A grinding machine turns work up to 400 mm across inside a guard. This part closes the side away from the operator and carries the hood.
- Datum: the spindle's axis, and the front face of the guard's back plate. The plate's rear edge stands upright 285 behind the axis.
- Work reaches 262 from the plate. A coolant hose 25 thick runs along it, 238 behind the axis and 133 above.
- The hood weighs about 5.3 kg. It hangs on two hinges 60 long, centred 48 and 240 from the plate. The seam between hood and wall lies 213 behind the axis and 232 above, and the hood goes on from there at 45 degrees.
- The hood's lower edge is 164 below the axis; the guard is open underneath.
- A sensor's lead leaves through an M16 gland, 17 from the plate and 147 below the axis.
- Constant coolant spray; 30 a year.

One sheet of 2 mm DC01, laser-cut and folded once, makes the whole wall. There is no joint in it for coolant to find.

The upright part follows the back plate's edge, 285 behind the axis. That leaves 34 mm between wall and hose. It runs from 164 below the axis, level with the hood, to 160 above. There it bends 45 degrees and rises to the hood's seam, where it stops 0.5 short so that the two edges don't rub. The fold also stiffens the edge that carries the hinges.

The wall stands 285 out from the plate, 23 past the longest work. It is held only at the plate, by welding, but the hood is a light load: 52 N at a mean of 144 mm is 7.5 N m, on a sheet more than 320 high.

A hole of 16.3 takes the sensor lead's gland. Paint, put on after welding, keeps off the rust.

The model, in build123d:

```python
"""Guard wall.

z is up, x points at the operator and y runs out from the back plate toward the work.
The spindle's axis lies at x = 0, z = 1105, and the plate's front face at y = 345.
"""

from math import acos, cos, radians, sin, tan
from build123d import *

X = Vector(1, 0, 0)
Z = Vector(0, 0, 1)
CUT = Mode.SUBTRACT
GUARD_PLATE_Y = (342, 345)
HOOD_Y = (338, 630)
HOOD_T = 2
GUARD_HALF = 285
GUARD_TOP = 1390
GUARD_FRONT_SLOPE = 165
GUARD_REAR_SLOPE = 125
HOOD_BOTTOM = 941
HOOD_HINGE_RISE = 72
SENSOR_LEAD_AT = (362, 958)


def point(axis, at, level):
    """The point at a level along an axis; at is (y, z) across X, (x, z) across Y and (x, y) across Z."""
    u, v = at[:2]
    return Vector({"X": (level, u, v), "Y": (u, level, v), "Z": (u, v, level)}[axis])


def polar(centre, radius, angle):
    return centre[0] + radius * cos(radians(angle)), centre[1] + radius * sin(radians(angle))


def mid(span):
    return (span[0] + span[1]) / 2


def along(at, way, turn=0):
    """The place of a piece whose own z points this way; its own x points up, or at the operator if z is upright."""
    way = Vector(way).normalized()
    side = X if abs(way.Z) > 0.999 else Z - way * way.Z
    return Location(Plane(origin=at, x_dir=side, z_dir=way)) * Rot(0, 0, turn)


def rounded_path(corners, radii, closed=True):
    """Lines and tangent arcs through the corners."""
    ends, edges = [], []
    for k, (here, r) in enumerate(zip(corners, radii)):
        if not r:
            ends.append((here, None, here))
            continue
        back, on = (corners[k - 1] - here).normalized(), (corners[(k + 1) % len(corners)] - here).normalized()
        half = acos(back.dot(on)) / 2
        ends.append((here + back * (r / tan(half)), here + (back + on).normalized() * (r / sin(half) - r), here + on * (r / tan(half))))
    for k, (first, crown, last) in enumerate(ends):
        if crown is not None:
            edges.append(Edge.make_three_point_arc(first, crown, last))
        following = ends[(k + 1) % len(ends)][0]
        if (closed or k + 1 < len(ends)) and (following - last).length > 1e-5:
            edges.append(Edge.make_line(last, following))
    return Wire(edges)


def sketch(axis, outline, level):
    """A face across an axis; each corner of the outline is (u, v) or (u, v, radius)."""
    return Face(rounded_path([point(axis, p, level) for p in outline], [p[2] if len(p) > 2 else 0 for p in outline]))


def prism(axis, outline, span, mode=Mode.ADD):
    extrude(sketch(axis, outline, min(span)), amount=abs(span[1] - span[0]), dir=point(axis, (0, 0), 1), mode=mode)


def rounds(axis, places, d, span, mode=Mode.ADD):
    """Bosses or bores along an axis."""
    with Locations(*[along(point(axis, at, mid(span)), point(axis, (0, 0), 1)) for at in places]):
        Cylinder(d / 2, abs(span[1] - span[0]), mode=mode)


def shifted(line, by):
    """An open line of corners moved to its left; a corner's radius follows."""
    ways = [Vector(b[0] - a[0], b[1] - a[1]).normalized() for a, b in zip(line, line[1:])]
    moved = []
    for p, a, b in zip(line, [ways[0], *ways], [*ways, ways[-1]]):
        step = Z.cross(a + b) * (by / (1 + a.dot(b)))
        r = max(p[2] - by * (1 if a.cross(b).Z > 0 else -1), 0) if len(p) > 2 and p[2] else 0
        moved.append((p[0] + step.X, p[1] + step.Y, r))
    return moved


def folded(line, t, r=None):
    """The section of a bent sheet that lies to the left of a line; r is the inside radius."""
    r = r or t
    left = [(b[0] - a[0]) * (c[1] - b[1]) > (b[1] - a[1]) * (c[0] - b[0]) for a, b, c in zip(line, line[1:], line[2:])]
    face = [line[0], *[(*p, r + t if turns_left else r) for p, turns_left in zip(line[1:], left)], line[-1]]
    return face + shifted(face, t)[::-1]


GUARD_EDGE = [(GUARD_HALF, HOOD_BOTTOM), (GUARD_HALF, GUARD_TOP - GUARD_FRONT_SLOPE), (GUARD_HALF - GUARD_FRONT_SLOPE, GUARD_TOP),
              (GUARD_REAR_SLOPE - GUARD_HALF, GUARD_TOP), (-GUARD_HALF, GUARD_TOP - GUARD_REAR_SLOPE), (-GUARD_HALF, HOOD_BOTTOM)]
HOOD_SEAM = (GUARD_EDGE[4][0] + HOOD_HINGE_RISE, GUARD_EDGE[4][1] + HOOD_HINGE_RISE)

with BuildPart() as wall:
    prism("Y", folded([GUARD_EDGE[5], GUARD_EDGE[4], polar(HOOD_SEAM, 0.5, 225)], HOOD_T), (GUARD_PLATE_Y[1], HOOD_Y[1]))
    rounds("X", [SENSOR_LEAD_AT], 16.3, (-GUARD_HALF - HOOD_T, -GUARD_HALF), CUT)

result = wall.part
```
